- Pivot for one end of a sheet folder's leaf, which swings 150 degrees. Outside the frame it also carries an angle dial or a limiter lever.
- Datum: the outer face of the frame's cheek, 16 mm thick, with an M22 x 1.5 hole. A 3 mm washer lies on that face.
- Inside: the leaf's arm has a bronze bush, 20 mm bore, from 17 to 33 mm inward. The pin goes in from outside with the arm already in place.
- Outside: the dial is 2 mm thick, the lever 6 mm. Both have a 20.3 mm bore, sit 11 mm outward, and are clamped by an M20 x 1.5 nut 10 mm high. The dial must sit centred.
- Load: 6.5 kN across the pin, in the middle of the bush.
- Oiled weekly, in damp and dusty air.
- Quantity: 600 a year.

Everything sits on one axis, so the pin is turned in one piece from 30 mm hexagon bar. The bar's own flats remain as an 8 mm high spanner hexagon.

The load acts 9 mm from the cheek: 6.5 x 9 = 58 N m. On the 20 mm journal that is 75 MPa. Pressure in the bush is 6,500 / (20 x 16) = 20 MPa. C45 carries this, and its journal can be hardened and ground to resist grit.

The M22 thread is the next step up from the journal, which therefore slides through the tapped hole from outside. An undercut behind the thread lets the hexagon pull down on its washer.

The outer stub is 18 mm long, enough for the lever and its nut with 2 mm over. It starts with a plain 20 mm land that centres the dial. At 1.5 mm it is thinner than the dial, which the nut therefore clamps.

Zinc plating resists damp on the hexagon and the threads. The journal is masked from it, as soft zinc would wear off in the bush and foul the oil; there the weekly oiling keeps rust away.

CAD program (CadQuery, mm):

```python
"""Hinge pin. Screwed into the cheek from outside; z = 0 is the cheek's outer face. Its stub carries the dial or the limiter."""

from math import radians, sqrt, tan
import cadquery as cq

JOURNAL_D = 19.96
PIN_CHAMFER = 1
FINE_PITCH = 1.5
UNDERCUT = {1.5: (1.15, 3.8, 30), 2: (1.5, 5, 30)}
UNDERCUT_R = 0.8
CHEEK_T = 16
ARM_U = -1
ARM_T = 16
HINGE_THREAD, HINGE_WASHER_T, HINGE_AF, HINGE_HEX, HINGE_STUB = 22, 3, 30, 8, 18
HINGE_REACH, HINGE_SHOULDER = CHEEK_T - ARM_U + ARM_T, HINGE_WASHER_T + HINGE_HEX
STUB_THREAD = 20
STUB_LAND = 1.5
HEX_FACE = 0.95  # the round face of a hexagon, as a share of its width across flats


def hexagon(across, z0, z1):
    """A hexagon with its corners turned off at 30 degrees at both ends, down to a round face."""
    face, past = HEX_FACE * across / 2, across / sqrt(3) + 0.1
    drop = (past - face) * tan(radians(30))
    turned = (
        cq.Workplane("XZ")
        .polyline([(0, z0), (face, z0), (past, z0 + drop), (past, z1 - drop), (face, z1), (0, z1)])
        .close()
        .revolve(360, (0, 0, 0), (0, 1, 0))
    )
    return (
        cq.Workplane("XY", origin=(0, 0, z0))
        .polygon(6, 2 * across / sqrt(3))
        .extrude(z1 - z0)
        .intersect(turned)
    )


def stem(d, pitch, shoulder, end):
    """An outside thread along z: undercut at its shoulder, and chamfered to its root at its end."""
    depth, width, slope = UNDERCUT[pitch]
    way = 1 if end > shoulder else -1
    root = d / 2 - depth
    return (
        cq.Workplane("XZ")
        .moveTo(root, shoulder + way * (width - depth / tan(radians(slope))))
        .lineTo(root, shoulder + way * UNDERCUT_R)
        .tangentArcPoint((root + UNDERCUT_R, shoulder), relative=False)
        .lineTo(0, shoulder)
        .lineTo(0, end)
        .lineTo(root, end)
        .lineTo(d / 2, end - way * depth)
        .lineTo(d / 2, shoulder + way * width)
        .close()
        .revolve(360, (0, 0, 0), (0, 1, 0))
    )


journal = (
    cq.Workplane("XY", origin=(0, 0, -HINGE_REACH))
    .circle(JOURNAL_D / 2)
    .extrude(HINGE_REACH - CHEEK_T / 2)
    .faces("<Z")
    .edges()
    .chamfer(PIN_CHAMFER)
)
land = cq.Workplane("XY", origin=(0, 0, HINGE_SHOULDER)).circle(STUB_THREAD / 2).extrude(STUB_LAND)

pin = (
    hexagon(HINGE_AF, HINGE_WASHER_T, HINGE_SHOULDER)
    .union(stem(HINGE_THREAD, FINE_PITCH, HINGE_WASHER_T, -CHEEK_T))
    .union(journal)
    .union(land)
    .union(stem(STUB_THREAD, FINE_PITCH, HINGE_SHOULDER + STUB_LAND, HINGE_SHOULDER + HINGE_STUB))
)

result = pin
```
